- Insulates one end of a stator tooth and guides the wire wound round it. Two per tooth, 36,000 a year.
- Datum: the stack's end face; x runs outward from the shaft axis.
- Tooth: 5.4 mm wide from x 22.4 to 32, slot corners of radius 0.5; a 1.5 mm hole in the yoke at x 32.75.
- Films 0.18 mm thick line both flanks and the slot's ends, and run 2.4 mm past the stack.
- Wire 0.78 mm over the enamel, wound under tension in six layers. Its start rises at x 31.82, y -3.27.
- At the rear end a wiring guide stands on the cap, 7 mm above the stack, and is located by tapered feet, 1.9 mm wide at the tip, that enter by 1.3 mm at x 31.9 to 33.1.
- Room: radius 21 to 33.8; neighbouring teeth at 30°.
- 320 V; up to 145 °C.

At 145 °C under a tight coil, PBT is out of its depth; PPS-GF40 stays stiff. At 36,000 a year it is moulded, in a two-plate tool that parts on top of the plinth.

The plinth is 2.4 mm high and carries the tooth's outline on under the films, so they stay supported to their ends and keep wire and steel apart. Above it the wire turns over a crown of radius 0.8 mm, 5.76 wide: the tooth plus its two films. Two cheeks, 1.2 mm thick, rise to 7 mm above the stack and hold the lower layers in, with 1° of draft.

A groove 0.5 deep in the outer cheek takes half the starting wire, so later turns pass over it. A tapered notch above receives the guide's foot. A 1.4 mm peg enters the yoke's hole. Two pockets from below, with a rib between, keep the plinth from being a thick lump. One shape serves both ends.

CAD program (CadQuery, mm):

```python
"""Tooth cap."""

import math
import cadquery as cq

TOOTH_W = 5.4
YOKE_X = 32
SHOE_X = 22.4
SLOT_R = 0.5
PEG_X, PEG_D, PEG_H, PEG_PLAY = 32.75, 1.5, 2, 0.1  # in the yoke, where the tooth's flux has parted
LINER_T = 0.18
PLINTH_H = 2.4  # the liners run on over the caps' plinths: over 2.5 of creepage from wire to steel
CROWN_Y, CROWN_R = TOOTH_W / 2 + LINER_T, 0.8
CAP_H, CAP_W, CAP_WALL, CAP_INNER_W, CAP_DRAFT = 7, 12.4, 1.2, 11, 1
CAP_CORE, CAP_CORE_R, CAP_GROOVE, CAP_NOTCH = (3.8, 3, 2), 0.6, (0.5, 1), (2, 1.3)
FOOT_TAPER = 12


def cap_cheek(x0, x1, width, corner):
    """An upright cheek of the tooth cap between x0 and x1, drafted all round, with its upper corners rounded."""
    return (
        cq.Workplane("XY", origin=((x0 + x1) / 2, 0, PLINTH_H))
        .rect(x1 - x0, width)
        .extrude(CAP_H - PLINTH_H, taper=CAP_DRAFT)
        .faces(">Z")
        .edges("|X")
        .fillet(corner)
    )


def foot_section(tip_z, width, height):
    """Seen along the tooth: a foot of the lead guide, or the notch that it drops into, widening from its tip."""
    top = width / 2 + height * math.tan(math.radians(FOOT_TAPER))
    return (
        cq.Workplane("YZ")
        .polyline([(-width / 2, tip_z), (width / 2, tip_z), (top, tip_z + height), (-top, tip_z + height)])
        .close()
    )


inner, outer = SHOE_X + LINER_T, YOKE_X - LINER_T

# the crown that the wire turns over
flat_y, bend = CROWN_Y - CROWN_R, CROWN_R * math.sqrt(0.5)
cap = (
    cq.Workplane("YZ", origin=(inner - CAP_WALL / 2, 0, PLINTH_H))
    .moveTo(-CROWN_Y, 0)
    .lineTo(CROWN_Y, 0)
    .threePointArc((flat_y + bend, bend), (flat_y, CROWN_R))
    .lineTo(-flat_y, CROWN_R)
    .threePointArc((-flat_y - bend, bend), (-CROWN_Y, 0))
    .close()
    .extrude(outer - inner + CAP_WALL)
)
cap = cap.union(cap_cheek(inner - CAP_WALL, inner, CAP_INNER_W, 3))
cap = cap.union(cap_cheek(outer, outer + CAP_WALL, CAP_W, 1.5))

# the coil's start lies in this groove, under the later turns
widening = 2 * CAP_H * math.tan(math.radians(CAP_DRAFT / 2))
groove = (
    cq.Workplane("XY", origin=(outer, -CROWN_Y - CAP_GROOVE[1] / 2, PLINTH_H))
    .rect(2 * CAP_GROOVE[0], CAP_GROOVE[1])
    .workplane(offset=CAP_H)
    .rect(2 * CAP_GROOVE[0] + widening, CAP_GROOVE[1] + widening)
    .loft()
)
cap = cap.cut(groove)
cap = cap.cut(foot_section(CAP_H - CAP_NOTCH[1], *CAP_NOTCH).extrude(CAP_WALL).translate((outer, 0, 0)))

# carries the slot's outline on under the liners
side = [
    (inner - CAP_WALL, CAP_INNER_W / 2),
    (SHOE_X, CAP_INNER_W / 2),
    (SHOE_X, TOOTH_W / 2),
    (YOKE_X, TOOTH_W / 2),
    (YOKE_X, CAP_W / 2),
    (outer + CAP_WALL, CAP_W / 2),
]
plinth = (
    cq.Workplane("XY")
    .polyline(side + [(x, -y) for x, y in reversed(side)])
    .close()
    .extrude(PLINTH_H)
    .edges("|Z")
    .filter(lambda e: abs(e.Center().y) < CROWN_Y)
    .fillet(SLOT_R)
)
plinth = plinth.union(cq.Workplane("XY").center(PEG_X, 0).circle(PEG_D / 2 + PEG_PLAY).extrude(PLINTH_H))
cap = cap.union(plinth)

# cored from below, with a rib between
core = (
    cq.Workplane("XY")
    .placeSketch(cq.Sketch().rect(*CAP_CORE[:2]).vertices().fillet(CAP_CORE_R))
    .extrude(CAP_CORE[2], taper=2 * CAP_DRAFT)
)
for side_sign in (-1, 1):
    cap = cap.cut(core.translate(((SHOE_X + YOKE_X + side_sign * (CAP_CORE[0] + CAP_WALL)) / 2, 0, 0)))

peg = cq.Workplane("XY").center(PEG_X, 0).circle((PEG_D - PEG_PLAY) / 2).extrude(-PEG_H, taper=2 * CAP_DRAFT)
result = cap.union(peg)
```
